Welding current of 350 A at 60% duty, shielding gas and a Ø4 mm wire liner all travel through this pipe from a robot torch's plug to its tip holder. It starts at the plug pointing straight down and ends 174 mm lower and 36 mm to one side, tilted 31°. Both ends are silver-soldered into 11.1 mm sockets 6 mm deep. A steel jacket of 14 mm outside and 11.6 mm inside diameter covers the rest and takes the knocks, while the wire must feed without sticking. The far end runs hot beside the arc; 500 are made a year.

Current and heat call for copper, and since a steel jacket carries the blows, softness after soldering does no harm. An 11 mm tube fits the sockets and slides into the jacket. With a 2.5 mm wall it has π/4 × (11² − 6²) = 67 mm² of metal, so 350 A gives 5.2 A/mm². The 6 mm bore leaves 16 mm² round the liner for gas.

One bend makes the 31° turn. I choose a 50 mm radius on the centre line, 4.5 tube diameters: gentle for the wire, and a thick wall bends to it without folding. That leaves 100 mm straight above the bend and 56 below, about 183 mm in all.

Once bent, the tube couldn't enter a bent jacket. So it is slid in while both are straight, and the two are bent as one.

The model, in CadQuery:

```python
"""Torch neck."""

import math
import cadquery as cq


def polar(r, angle, u=0, v=0):
    return u + r * math.cos(math.radians(angle)), v + r * math.sin(math.radians(angle))


TORCH_TUBE = 11
TORCH_WALL = 2.5
TORCH_STRAIGHT, TORCH_BEND_R, TORCH_BEND, TORCH_END = 100, 50, 31, 56
outside = TORCH_TUBE
bore = TORCH_TUBE - 2 * TORCH_WALL
start = 0
short = 0

path = (
    cq.Workplane("XZ")
    .moveTo(0, -start)
    .lineTo(0, -TORCH_STRAIGHT)
    .threePointArc(
        polar(TORCH_BEND_R, -TORCH_BEND / 2, -TORCH_BEND_R, -TORCH_STRAIGHT),
        polar(TORCH_BEND_R, -TORCH_BEND, -TORCH_BEND_R, -TORCH_STRAIGHT),
    )
    .polarLine(TORCH_END - short, -90 - TORCH_BEND)
)

result = (
    cq.Workplane("XY")
    .workplane(offset=-start)
    .circle(outside / 2)
    .circle(bore / 2)
    .sweep(path)
)
```
